We need the fixed housing of a robot-joint reducer, 3,000 a year. Heights run from a plane 9 below the robot's seat. Its pilot bore is 190 H7 and 10 deep.

- Robot: seat at height 9, 16 M8 screws on a 206 circle with heads 13 across on the far side, and a dowel on the same circle at −33.75 degrees (one screw is at 0). A 185 × 2 O-ring seals the pilot.
- 40 loose pins, 6 across, on a 153 circle from 23 to 45, the first at 17.25 degrees. They carry 3,920 N m in a stop, but only about 20 MPa on their seats at rated torque.
- Lobed discs sweep 153 across between the pins.
- Two bearing outer rings, 175 × 13, pressed in against stops at 23 and 45. Tilting moment 2,150 N m.
- Lip seal 182 × 9, from 61 to 70.

Pins and bearings must agree within 0.004. We have no profiled grinding wheels. Keep it light; there is grease inside and coolant splash outside.

The pins' seats see low pressure, so they can be cut straight into ductile iron without hardening. The body is sand cast and turned. One broach then cuts all 40 grooves in a stroke, which needs no profiled wheel, and the bearing seats and the spigot are ground true to the grooves.

The land between the bearings has a 154 bore. That leaves 0.5 beside the discs' sweep and makes each groove 2.5 deep, a little less than half round. The land's two ends are the stops for the outer rings. The seats are 174.97, to grip them.

The flange is 222 across and 15 thick, with 9 mm holes for the M8 screws. Above it the barrel drops to 188, which saves iron and clears the screw heads. It leaves 6.5 of wall round the bearings and 3 round the seal.

The O-ring groove is 187 across, 1.5 deep under the pilot, which squeezes the 2 mm cord by a quarter.

The part in build123d (millimetres):

```python
"""Case."""

from math import cos, radians, sin
from build123d import *

PINS = 40
CARRIER_ANGLE = 15  # degrees from the screw at 0; the pins are counted from here
EDGE = 0.5  # lead-in on bores, seats and outer edges
BIG_EDGE = 1
ROOT = 0.4  # radius at the foot of a turned shoulder
PIN_D, PIN_L, PIN_R = 6, 22, 76.5
PIN_PHASE = 90 / PINS  # a quarter pitch further, which puts the first pin at 17.25 degrees
RING_Z0 = 23
RING_Z1 = RING_Z0 + PIN_L
RING_BORE = 154
MAIN_OD = 175
MAIN_HOUSING_D = MAIN_OD - 0.03  # N7, grips the outer rings
FLANGE_D, FLANGE_Z0, FLANGE_Z1 = 222, 9, 24
BOLTS, BOLT_D, BOLT_R = 16, 9, 103  # clearance for M8, ISO 273 medium
CASE_PIN_D, CASE_PIN_ANGLE = 7, -1.5 * 360 / BOLTS  # pilot hole for the robot's dowel
SPIGOT_D = 190  # h7, for the robot's pilot bore
STEP_D, STEP_Z, STEP_BLEND = 189, 36, 1
BARREL_D, RIM_Z = 188, 70
SEAL_OD, SEAL_W = 182, 9  # a reducer size outside DIN 3760
SEAL_Z = RIM_Z - SEAL_W
ORING_Z = 4.5
ORING_GROOVE_D, ORING_GROOVE_W = 187, 2.7  # ISO 3601-2 static radial groove
MOUTH = 0.2  # countersink of the bolt holes and the dowel's pilot hole


def polar(r, angle):
    return r * cos(radians(angle)), r * sin(radians(angle))


PIN_PLACES = [polar(PIN_R, CARRIER_ANGLE + PIN_PHASE + k * 360 / PINS) for k in range(PINS)]
BOLT_PLACES = [polar(BOLT_R, k * 360 / BOLTS) for k in range(BOLTS)]
CASE_PIN_PLACE = polar(BOLT_R, CASE_PIN_ANGLE)


def section(corners):
    """Half section of a turned piece from (r, z) corners; a third number is a chamfer or, if negative, a radius."""
    with BuildSketch() as half:
        with BuildLine():
            Polyline(*[c[:2] for c in corners], close=True)
        make_face()
        for r, z, size in (c for c in corners if len(c) == 3):
            corner = half.vertices().sort_by_distance((r, z, 0))[0]
            if size > 0:
                chamfer(corner, size)
            else:
                fillet(corner, -size)
    return Plane.XZ * half.sketch


groove0, groove1 = ORING_Z - ORING_GROOVE_W / 2, ORING_Z + ORING_GROOVE_W / 2
rise = (STEP_D - BARREL_D) / 2
with BuildPart() as case:
    revolve(section([
        (MAIN_HOUSING_D / 2, 0, BIG_EDGE), (SPIGOT_D / 2, 0, BIG_EDGE),
        (SPIGOT_D / 2, groove0), (ORING_GROOVE_D / 2, groove0), (ORING_GROOVE_D / 2, groove1), (SPIGOT_D / 2, groove1),
        (SPIGOT_D / 2, FLANGE_Z0, -ROOT), (FLANGE_D / 2, FLANGE_Z0, BIG_EDGE), (FLANGE_D / 2, FLANGE_Z1, BIG_EDGE),
        (STEP_D / 2, FLANGE_Z1, -STEP_BLEND), (STEP_D / 2, STEP_Z - rise), (BARREL_D / 2, STEP_Z),
        (BARREL_D / 2, RIM_Z, EDGE), (SEAL_OD / 2, RIM_Z, EDGE), (SEAL_OD / 2, SEAL_Z, -ROOT),
        (MAIN_HOUSING_D / 2, SEAL_Z, EDGE), (MAIN_HOUSING_D / 2, RING_Z1, -ROOT), (RING_BORE / 2, RING_Z1, EDGE),
        (RING_BORE / 2, RING_Z0, EDGE), (MAIN_HOUSING_D / 2, RING_Z0, -ROOT)]), Axis.Z)
    # Pin grooves
    with BuildSketch(Plane.XY.offset(RING_Z0)):
        with Locations(*PIN_PLACES):
            Circle(PIN_D / 2)
    extrude(amount=PIN_L, mode=Mode.SUBTRACT)
    # Bolt holes and the dowel's pilot hole
    with Locations(Plane.XY.offset(FLANGE_Z1)):
        with Locations(*BOLT_PLACES):
            CounterSinkHole(BOLT_D / 2, BOLT_D / 2 + MOUTH, FLANGE_Z1 - FLANGE_Z0, 90)
        with Locations(CASE_PIN_PLACE):
            CounterSinkHole(CASE_PIN_D / 2, CASE_PIN_D / 2 + MOUTH, FLANGE_Z1 - FLANGE_Z0, 90)

result = case.part
```
